The lower side shell of a lobby robot, where shoes and trolleys knock against it. 60 a year, white. Datum: the robot's centre at floor level, x outward, y fore and aft.

- Lower edge at z 30.
- It continues the faces of the shell above. At z 30 the side face lies at x 242, between y ±133. From there a slanted face runs to x 148, y ±221 at each end, and a narrow land on to x 137. The side leans in 1.4 degrees, the slanted faces 4.4 and the lands 6. Corners are rounded to 7.
- The upper shell ends 0.8 above this line: z 204 between y ±116, falling to 150 at y ±204 and beyond.
- In each slanted face, a range sensor's round-ended opening, 44 by 20, centred at x 188, z 128, with a flat rim behind it for bonding.
- M4 nuts behind the side face at y ±98, z 62, and y ±16, z 174.

Every face here is flat, so this shell doesn't need a forming tool. I cut the blank from 3 mm ABS sheet on the router, not with the laser, under which ABS melts at the edge and gives off hydrogen cyanide. Then I bend it hot over a simple form, with four bends along the corners. The outside radius of 7 leaves 4 inside, which is gentle enough for warm ABS. Then it is painted.

Cut sheet also keeps its full 3 mm at the corners, where knocks land and where a drawn shell would be thinnest. It stays flat round the sensor openings, so a bezel can be bonded behind them. The openings are cut to their finished 44 by 20.

The upper edge follows the seam line, with its corners eased by 6 mm, and leaves the 0.8 gap to the shell above. Four 5 mm holes take M4 screws. The extra millimetre lets me line up the seam, since hot bends vary a little.

CAD program (build123d, mm):

```python
"""Sill."""

import functools
from math import cos, radians, tan
from build123d import *

FOOT_Z, LEAN = 30, 6  # lower edge of the skirt; its front and back lean in
PANEL_FOOT = 215
WING_WALL = 3
BUMPER_Y = 250
WING_IN, WING_OUT, WING_TIP, WING_PROUD, WING_LAND, CREASE_R = 137, 242, 688, 6, 11, 7
LAND_TURN, FACET_TURN, SIDE_LEAN, ROOF = 3, 43, 1.4, 52  # degrees
SEAM_LOW = 150
SEAM_HIGH = 204
SEAM_INNER = 204
SEAM_OUTER = 116
PORT_L, PORT_W, PORT_Z, PORT_X = 44, 20, 128, 188  # range sensor ports
COVER_HOLE = 5
UP = (Align.CENTER, Align.CENTER, Align.MIN)
X, Y, Z = Vector(1, 0, 0), Vector(0, 1, 0), Vector(0, 0, 1)


def at(x, y, z, way=Z, across=None):
    """A place whose z axis points that way."""
    return Plane(origin=(x, y, z), x_dir=across, z_dir=way).location


def slope(angle):
    return tan(radians(angle))


def wing_x(z, inset=0):
    return WING_OUT - (z - FOOT_Z) * slope(SIDE_LEAN) - inset / cos(radians(SIDE_LEAN))


def on_wing(y, z):
    return at(wing_x(z), y, z, WING_SIDE.z_dir, Y)


def wing_face(end, turn):
    return Plane((WING_IN + WING_LAND, end * (PANEL_FOOT + WING_PROUD), FOOT_Z), (-end, slope(turn), 0), (slope(turn), end, slope(LEAN)))


def on_facet(end):
    face = wing_face(end, FACET_TURN)
    y = PANEL_FOOT + WING_PROUD - (PORT_X - WING_IN - WING_LAND) * slope(FACET_TURN) - (PORT_Z - FOOT_Z) * slope(LEAN)
    return at(PORT_X, end * y, PORT_Z, face.z_dir, face.x_dir)


WING_SIDE = Plane((WING_OUT, 0, FOOT_Z), Y, (1, 0, slope(SIDE_LEAN)))
WING_ROOF = Plane((WING_IN, 0, WING_TIP), Y, (slope(ROOF), 0, 1))
SILL_SCREWS = [on_wing(j * y, z) for y, z in ((98, 62), (16, 174)) for j in (-1, 1)]


def rod(places, d, top, bottom, mode=Mode.ADD):
    """A boss of diameter d along each place's z axis."""
    with Locations(*[place * Pos(0, 0, bottom) for place in places]):
        Cylinder(d / 2, top - bottom, align=UP, mode=mode)


def drill(places, d, top, bottom):
    rod(places, d, top, bottom, Mode.SUBTRACT)


def block(size, place=(0, 0, 0), align=UP, mode=Mode.ADD):
    with Locations(place):
        Box(*size, align=align, mode=mode)


def behind(plane, depth=0):
    """Keeps what lies that deep behind the plane."""
    split(bisect_by=plane.offset(-depth), keep=Keep.BOTTOM)


def cut(outline, places, top, bottom):
    """Cuts the sketch through at each place, between two heights."""
    for plane in map(Plane, places):
        extrude(plane.offset(bottom) * outline, amount=top - bottom, dir=plane.z_dir, mode=Mode.SUBTRACT)


def port_outline(grow=0):
    with BuildSketch() as port:
        SlotOverall(PORT_L + 2 * grow, PORT_W + 2 * grow)
    return port.sketch


@functools.cache
def wing_body(inset=0, past=0):
    """A wing and its sill as one faceted body."""
    with BuildPart() as body:
        block((200, 600, 800), (WING_IN - past, 0, FOOT_Z - past), (Align.MIN, Align.CENTER, Align.MIN))
        for plane in (WING_SIDE, WING_ROOF, *(wing_face(end, turn) for end in (-1, 1) for turn in (LAND_TURN, FACET_TURN))):
            behind(plane, inset)
        fillet([e for e in edges() if e.center().X > WING_IN - past + 0.1 and e.center().Z > FOOT_Z - past + 0.1], CREASE_R - inset)
    return body.part


def seam_line(lift=0):
    """The seam as (y, z), from end to end."""
    half = [(SEAM_OUTER, SEAM_HIGH + lift), (SEAM_INNER, SEAM_LOW + lift), (BUMPER_Y - 20, SEAM_LOW + lift)]
    return [(-y, z) for y, z in half[::-1]] + half


def under_seam(lift=0):
    line = seam_line(lift)
    with BuildPart() as below:
        with BuildSketch(Plane.YZ):
            Polygon(*line, (line[-1][0], 0), (line[0][0], 0), align=None)
            fillet([v for v in vertices() if v.Y > 0 and abs(v.X) < line[-1][0] - 1], 6)
        extrude(amount=300, dir=X)
    return below.part


with BuildPart() as skin:
    add(wing_body())
    add(under_seam(), mode=Mode.INTERSECT)
with BuildPart() as sill:
    add(Solid.thicken(Shell([face for face in skin.faces() if face.normal_at().X > 0.01]), -WING_WALL))
    cut(port_outline(), [on_facet(-1), on_facet(1)], 1, -WING_WALL - 1)
    drill(SILL_SCREWS, COVER_HOLE, 1, -WING_WALL - 1)

result = sill.part
```
